A hydraulic jack is protected by a 3 mm steel ball, pressed by a coil spring onto the end of a 2 mm oil hole. We need the small piece that goes between ball and spring.

All of it lies on one axis. The ball sits at the bottom of a 5 mm hexagon socket, its centre 3.8 mm below the socket's mouth. Behind the mouth the bore opens to 10.5 mm. The spring is 10 mm outside and 6 mm inside, and its near end should be about 7.9 mm behind the ball's centre.

The valve opens at 77 MPa. The ball then lifts by up to 0.6 mm, and the oil must escape past your piece and along the spring. The piece must keep the ball and the spring central. It works in clean hydraulic oil. One goes into each jack, 3,000 a year.

The spring must hold 77 MPa x 3.14 mm² = 242 N on a ball that sits deep in a narrow socket. That calls for a stepped pin, turned from C45 bar in one chucking and tumbled.

The nose is 4 mm in diameter and 3.5 mm long. It reaches about 3 mm into the socket, so the wider part stays clear of the mouth, and oil can pass all round it. A 3 mm conical dimple in its end centres the ball.

Behind the nose a cone widens to a 9.3 mm head, on which the spring pushes. The head leaves 0.6 mm all round in the 10.5 mm bore. That is a gap of 19 mm², six times the area of the oil hole, so the head does not choke the flow.

A 5.6 mm stem, 4 mm long, fits inside the spring with 0.2 mm a side and keeps it central.

CAD program (build123d, mm):

```python
"""Ball holder. z = 0 is the end of the nose, 0.85 mm behind the centre of the seated ball; z runs towards the spring."""

from math import radians, tan
from build123d import *

POINT = tan(radians(31)) / 2  # length of a 118 degree drill point per mm of diameter
HOLDER_D = 9.3
HOLDER_T = 7
HOLDER_STEM = 5.6
HOLDER_L = 11
DIMPLE_D = 3
HOLDER_HEAD = [(4, 0), (4, 3.5), (HOLDER_D, 5), (HOLDER_D, HOLDER_T)]


def turned(*sections):
    """A body of revolution about z from half sections of (diameter, height)."""
    with BuildPart() as body:
        with BuildSketch(Plane.XZ):
            with BuildLine():
                Polyline([(d / 2, z) for section in sections for d, z in section], close=True)
            make_face()
        revolve(axis=Axis.Z)
    return body.part


def drill(at, along, d, depth, point=True):
    hole = turned([(0, -2), (d, -2), (d, depth), (0, depth + POINT * d * point)])
    add(Plane(at, z_dir=along) * hole, mode=Mode.SUBTRACT)


with BuildPart() as holder:
    add(turned([(0, 0)], HOLDER_HEAD, [(HOLDER_STEM, HOLDER_T), (HOLDER_STEM, HOLDER_L), (0, HOLDER_L)]))
    drill((0, 0, 0), (0, 0, 1), DIMPLE_D, 0)

result = holder.part
```
